A tall mast folds forward for transport about a pin on its fixed stub. Two of these lugs hold the pin. The datum is the top edge of the stub's front face.

- Pin: 19.95 diameter, axis 27 ahead and 120 above. Both eyes must line up.
- Stub: a 3 mm web backed by a 10 mm doubler. Each lug has a slot through both, 10.4 wide, from 14.8 to 143.2 below the datum.
- Stop bar: 20 x 20, centred 68 ahead and 86 above, welded between the lugs' inner faces. The mast has two lugs of its own, which turn on the pin between these and rest on the bar when folded.
- Upright, the mast's front face is flush with the stub's. Folded, that face lies 27 above the pin axis.
- Load: 700 N m on the pair when folded.
- Quantity: 600 a year.

Folded, the mast levers between pin and stop bar, which are 41 apart, so each lug sees about 8.5 kN at both places. The thin web can't take that. A tenon 128 tall and 9 deep therefore passes through it into the doubler, and its end stays 4 below the doubler's rear face to leave room for a slot weld.

The plate is 10 mm S235, laser-cut, because the whole shape is a flat outline. Its narrowest neck, about 42 wide just above the stub, carries 350 N m at roughly 120 MPa, half of yield. Forward of the neck the outline widens to back the stop bar's whole end.

Round the eye the edge stays 24 from the axis, which clears the mast by 3 both upright and folded. The 20 mm eye is drilled and reamed in line with its twin after welding, since weld shrinkage would spoil an earlier bore.

CAD program (FreeCAD, mm):

```python
"""Lower lug, drawn flat: x runs rearward, y up and z through the plate. The brief's datum is at x = 385, y = 595."""

import math
import FreeCAD as App
import Part
from FreeCAD import Vector

MAST_X = 385
SPLIT_Z = 595
FOLD = (358, 715)
LUG_R = 24
LUG_T = 10
LUG_FOOT = (45, 440)
TENON = 9
LOWER_TENON_Z = (452, 580)


def outline(*corners):
    """A face through corners (u, v), or (u, v, radius) where one is rounded."""
    runs = []
    for k, corner in enumerate(corners):
        a, p, b = (Vector(*corners[(k + j) % len(corners)][:2], 0) for j in (-1, 0, 1))
        if len(corner) < 3 or not corner[2]:
            runs.append([p])
            continue
        u, v = (a - p).normalize(), (b - p).normalize()
        half = math.acos(u.dot(v)) / 2
        reach = corner[2] / math.tan(half)
        runs.append([p + u * reach, p + (u + v).normalize() * (corner[2] * (1 / math.sin(half) - 1)), p + v * reach])
    edges = []
    for run, following in zip(runs, runs[1:] + runs[:1]):
        if len(run) == 3:
            edges.append(Part.Arc(*run).toShape())
        if (run[-1] - following[0]).Length > 1e-6:
            edges.append(Part.LineSegment(run[-1], following[0]).toShape())
    return Part.Face(Part.Wire(edges))


def make_flat(face, t, *drilled):
    """A flat plate on z = 0, with holes (diameter, centres)."""
    plate = face.extrude(Vector(0, 0, t))
    for d, centres in drilled:
        for u, v in centres:
            plate = plate.cut(Part.makeCylinder(d / 2, t, Vector(u, v, 0)))
    return plate


LUG_BORE = 20


def tenon(low, top):
    return [(MAST_X, low), (MAST_X + TENON, low), (MAST_X + TENON, top), (MAST_X, top)]


x, z = FOLD
width, foot = LUG_FOOT
face = outline(
    (MAST_X - width, foot),
    (MAST_X, foot),
    *tenon(*LOWER_TENON_Z),
    (MAST_X, SPLIT_Z),
    (x + LUG_R, SPLIT_Z + 5),
    (x + LUG_R, z + LUG_R, LUG_R),
    (x - 16, z + LUG_R, 12),
    (x - 54, z - 18, 6),
    (x - 54, z - 50, 6),
    (MAST_X - width, SPLIT_Z + 10, 20),
)

result = make_flat(face, LUG_T, (LUG_BORE, [FOLD]))
Part.show(result)
```
